Three arms stick out from the moving head of a load-lifting gripper, and each holds the upper pivot of a pair of links. Design one arm. The datum is its pivot.

- The pivot turns on a 9.94 mm bronze sleeve, 8.8 mm long, between the two links. Shims of 16 mm diameter and 0.5 mm thickness lie on both sides. About 0.2 mm side play is wanted.
- The arm is welded to a steel hexagon. Its upright 10 mm bore, for the lifting rod, has its axis 51.5 mm inward. The flat is 39 mm inward and has an upright slot 7.7 mm wide and 1.5 mm deep.
- The hexagon's top face is 5.4 mm above the pivot. A round nut stands on it, with its surface 43.5 mm inward.
- The links pull 40 N down and 26 N outward, doubled under test.
- Pivot height must repeat between the three arms.
- Yearly need: 60.

This is a short cantilever in one plane, so a laser-cut S355 plate does it. I start from 8 mm plate and grind both sides to 7.6 mm. With two 0.5 mm shims that leaves 0.2 mm inside the 8.8 mm sleeve length, whatever the plate's rolling tolerance.

The outer end has a 9 mm radius, so it backs the full 16 mm shim and leaves 4 mm around the 10 mm eye. The arm keeps that 18 mm depth to its root. Bending there is 40 N × 39 mm / 410 mm³ = 4 MPa.

The root reaches 1.5 mm into the slot. Above it a small heel, 2 mm long, hooks over the hexagon's top face. It sets the pivot's height before welding. It stops 1 mm short of the nut.

The heel alone can't hold the arm: the pull acts 39 mm outside the flat and would tip it off. The welds carry the pull and its 1560 N mm. Two upright fillets of 2 mm throat, along the 14.4 mm of root that faces the hexagon, have 138 mm³, so they see 11 MPa, and 23 MPa under test.

The eye is reamed after welding, so all three pivots can be cut from the rod's bore.

The model, in build123d:

```python
"""Head lug."""

import math
from build123d import *

PIVOT_R, PIVOT_H = 33, 26  # lever pivot on the gripper's frame: out from the rod's axis, and up from the soles of the feet
LEVER_L, LEVER_ANGLE = 66, 20.5  # pivot to knee, and its slope
LINK_L = 60  # knee to head pivot
HEAD_R = 51.5
EDGE = 0.4  # broken edges and lead-ins


def knee_at(swing):
    slope = math.radians(LEVER_ANGLE + swing)
    return PIVOT_R + LEVER_L * math.cos(slope), PIVOT_H + LEVER_L * math.sin(slope)


def head_at(swing):
    r, h = knee_at(swing)
    return h + math.sqrt(LINK_L**2 - (r - HEAD_R) ** 2)


HEAD_H = head_at(0)
EYE_BORE = 10  # H7
LEVER_STOCK = 8
LEVER_T = LEVER_STOCK - 0.4  # levers and lugs are ground on both sides, so that the plate's tolerance takes no side play
DISC_H = 7
NECK_L = 59
BUSH_FLANGE_T = 2
STOP_H = DISC_H + NECK_L + BUSH_FLANGE_T
COLLAR_T = 3
HEAD_AF = 25
HEAD_L = 25
BOSS_H = STOP_H + COLLAR_T
LUG_RAD, LUG_HEEL = 9, 2  # the heel rests on top of the boss
LUG_SLOT_DEPTH = 1.5
COUPLING_H = BOSS_H + HEAD_L
Z = (0, 0, 1)


def rims(part, diameter):
    """The round edges of that diameter."""
    return part.edges().filter_by(GeomType.CIRCLE).filter_by(lambda edge: abs(2 * edge.radius - diameter) < 0.001)


def lug_sketch():
    """About the head pivot."""
    length = HEAD_R - HEAD_AF / 2 + LUG_SLOT_DEPTH
    with BuildSketch() as sketch:
        Circle(LUG_RAD)
        Rectangle(length, 2 * LUG_RAD, align=(Align.MAX, Align.CENTER))
        with Locations((-length, LUG_RAD)):
            Rectangle(LUG_HEEL, HEAD_H + LUG_RAD - COUPLING_H, align=(Align.MAX, Align.MAX))
    return sketch.sketch


with BuildPart() as lug:
    extrude(lug_sketch(), LEVER_T, dir=Z)
    Hole(EYE_BORE / 2)
    chamfer(rims(lug, EYE_BORE), EDGE)

result = lug.part
```
